Half of the lower nose of a delivery robot: bumper, lamp housing and splash guard in one place. The same half serves diagonally opposite corners, so 40 are needed a year.

Datum: robot's middle; x outward to the end, y across, z up from the hip axes.

- Deck underside at z = 90, with M4 screws from above at (278, −75), (270, −128) and (236, −158).
- Bay wall at x = 202.5; side sheet at y = −238.5; the other half meets it at y = 0.
- The face above begins at z = 101 and bulges on a 1,000 mm radius, reaching x = 312.
- The leg swings past outside y = −167, up to z = 66.
- Lamp at y = −182, z = 81: a ring 66 × 14 × 4 mm, and behind it a board 82 × 15 mm that must be kept dry.
- At one end, 3 l/s of cooling air must leave downward from x = 206 to 228.
- Kicks, rain and grit.

This is a curved shell with bosses, a lamp well and a side cut-out, needed 40 times a year. Moulding it would take a tool with slides; printed PA12 needs none and is tough enough for kicks.

The wall is 2.5 mm. The front follows the face's bulge and sweeps back under the robot. Outside y = −164 everything below z = 70 is cut away for the leg, and an inner wall closes most of that side, 3 mm from the leg.

Three bosses take M4 inserts under the deck. The two front ones have ribs running to the shell; the third stands as a 60 mm column beside the leg's space.

The lamp ring lies in a 4 mm groove. Behind it a well, 0.4 mm larger than the board, can be filled with resin to keep it dry. Five slots of 22 × 7.5 mm in the floor drain water and pass the air: 3 l/s through about 800 mm² is under 4 m/s.

The part in FreeCAD (millimetres):

```python
"""Chin B."""

import math

import FreeCAD as App
import Part
from FreeCAD import Vector

HALF_W, NOSE_X = 241, 313
PLAN_R = 1000
SKIN = 2.5
SEAM = 0.5
BUMPER_Z = 100
CHIN = [(312, BUMPER_Z), (312, 72), (290, 36), (262, -46), (246, -64)]  # on the middle plane
BUMPER_SEAMS = [(312, 93), (307, 64)]  # the lines above and below the lamps
WELL_Y, WELL_Z = 164, 70  # the chins are cut away for the legs, and clear them at the top of their swing
LAMP_Y, LAMP_Z, LAMP, LAMP_RIM, LAMP_T = 182, 81, (66, 14), 3.5, 4
SHEET = 2.5
BAY_X = 200
FLOOR_Z = -64
DECK_Z = 90
SKIRT_Y = HALF_W - SHEET
FINS = 12
FIN_PITCH = 10
FIN_H = 22
SINK_T = 3.5


def four(x, y):
    return [(a * x, b * y) for a in (-1, 1) for b in (-1, 1)]


def block(length, width, height, top=Vector(0, 0, 0), r=0):
    """A block with the middle of its top face at `top` and its upright edges rounded by r."""
    box = Part.makeBox(length, width, height, top - Vector(length / 2, width / 2, height))
    if r:
        box = box.makeFillet(r, [e for e in box.Edges if e.BoundBox.ZLength > height / 2])
    return box


CHIN_AXIS = NOSE_X - PLAN_R
CHIN_INSERTS = [Vector(278, 75, DECK_Z), Vector(270, 128, DECK_Z), Vector(236, WELL_Y - 6, DECK_Z)]
INSERT_D, INSERT_DEPTH = 5, 9
LAMP_TURN = math.degrees(math.asin(LAMP_Y / (CHIN[0][0] - CHIN_AXIS)))
# x runs along the lamp, y up and z out of the bumper
LAMP_AT = App.Placement(Vector(CHIN_AXIS, 0, LAMP_Z), App.Rotation(Vector(0, 0, 1), LAMP_TURN)) * App.Placement(
    Vector(CHIN[0][0] - CHIN_AXIS, 0, 0), App.Rotation(Vector(1, 1, 1), 120)
)
LAMP_BOARD, LAMP_BACK, LAMP_SCREW, LAMP_LEDS = (82, 15), -8.5, 37, four(15, (LAMP[1] - LAMP_RIM) / 2)
LAMP_WELL, LAMP_WALL, LAMP_DEPTH = (LAMP_BOARD[0] + 0.4, LAMP_BOARD[1] + 0.4), 1.1, 13  # the board lies in a well that is potted


def chin_solid(inset):
    side = [(150, 130), (CHIN[0][0], 130), *CHIN[1:], (150, FLOOR_Z)]
    points = [Vector(x, 0, z) for x, z in side]
    r = 20
    edges = [Part.makeLine(points[0], points[1])]
    at = points[1]
    for before, corner, after in zip(points[1:], points[2:], points[3:]):
        a = (before - corner).normalize()
        b = (after - corner).normalize()
        half = a.getAngle(b) / 2
        start = corner + a * (r / math.tan(half))
        middle = corner + (a + b).normalize() * (r / math.sin(half) - r)
        end = corner + b * (r / math.tan(half))
        edges += [Part.makeLine(at, start), Part.Arc(start, middle, end).toShape()]
        at = end
    edges += [Part.makeLine(at, points[-1]), Part.makeLine(points[-1], points[0])]
    wire = Part.Wire(edges)
    if inset:
        wire = wire.makeOffset2D(-inset)
    return Part.Face(wire).revolve(Vector(CHIN_AXIS, 0, 0), Vector(0, 0, 1), 18)


def lamp_ring(play=0):
    """The groove for the lamp's ring, open to the front."""
    top = Vector(0, 0, 1)
    outer = block(LAMP[0] + 2 * play, LAMP[1] + 2 * play, LAMP_T + 1, top, 5 + play)
    inner = block(*(size - 2 * (LAMP_RIM + play) for size in LAMP), LAMP_T + 1, top, 2)
    return outer.cut(inner)


def make_chin_a():
    """Half of the black lower body at one end: bumper, lamp seat, chin, and the inner wall of a wheel well."""
    # The lower body is split at its middle to fit the printer
    back = BAY_X + SHEET + SEAM
    lamp = LAMP_AT.toMatrix()

    # What stands inside the skin is left out of the hollow
    inside = [block(120, SKIN, 130, Vector(260, WELL_Y - SKIN / 2, WELL_Z - 14))]  # the well's wall stops under the lamp's cable
    for x, y, z in CHIN_INSERTS[:2]:
        rib = [(x, z), (x, z - 14), (NOSE_X, z - 70), (NOSE_X, z), (x, z)]
        face = Part.Face(Part.makePolygon([Vector(px, y - 1.5, pz) for px, pz in rib]))
        inside.append(face.extrude(Vector(0, 3, 0)))
        inside.append(Part.makeCylinder(6, 14, Vector(x, y, z - 14)))
    inside.append(Part.makeCylinder(5.5, 60, CHIN_INSERTS[2] - Vector(0, 0, 60)))
    inside.append(block(*(size + 2 * LAMP_WALL for size in LAMP_WELL), LAMP_DEPTH).transformed(lamp))
    hollow = chin_solid(SKIN).cut(inside)

    chin = chin_solid(0).cut(hollow)
    chin = chin.common(Part.makeBox(150, SKIRT_Y - 0.4, 200, Vector(back, 0.2, BUMPER_Z - 200)))
    chin = chin.cut(Part.makeBox(150, 100, 200, Vector(back, WELL_Y, WELL_Z - 200))).removeSplitter()

    # slots drain it, and in front let the cooling air out
    cuts = [
        block(
            FIN_H,
            FIN_PITCH - 2.5,
            2 * SKIN,
            Vector(back + SINK_T + FIN_H / 2, FIN_PITCH * (k + 0.6), FLOOR_Z + 2 * SKIN),
            2,
        )
        for k in range(FINS // 2 - 1)
    ]
    for x, z in BUMPER_SEAMS:
        cuts.append(Part.makeTorus(x - CHIN_AXIS, 1, Vector(CHIN_AXIS, 0, z)))

    lamp_cuts = [lamp_ring(0.15)]
    for x, y in LAMP_LEDS:
        lamp_cuts.append(block(24, LAMP_RIM - 0.5, 3, Vector(x, y, -LAMP_T)))
    lamp_cuts.append(block(LAMP[0] - 6, LAMP[1] - 1, 5, Vector(0, 0, -LAMP_T - 1.5)))
    lamp_cuts.append(block(*LAMP_WELL, 5, Vector(0, 0, LAMP_BACK), 3))
    for x in (-LAMP_SCREW, LAMP_SCREW):
        lamp_cuts.append(Part.makeCylinder(0.85, 6, Vector(x, 0, LAMP_BACK)))
    cuts += [shape.transformed(lamp) for shape in lamp_cuts]

    for point in CHIN_INSERTS:
        cuts.append(Part.makeCylinder(INSERT_D / 2, INSERT_DEPTH, point - Vector(0, 0, INSERT_DEPTH)))
    return chin.cut(cuts).removeSplitter()


result = make_chin_a().mirror(Vector(0, 0, 0), Vector(0, 1, 0))
Part.show(result)
```
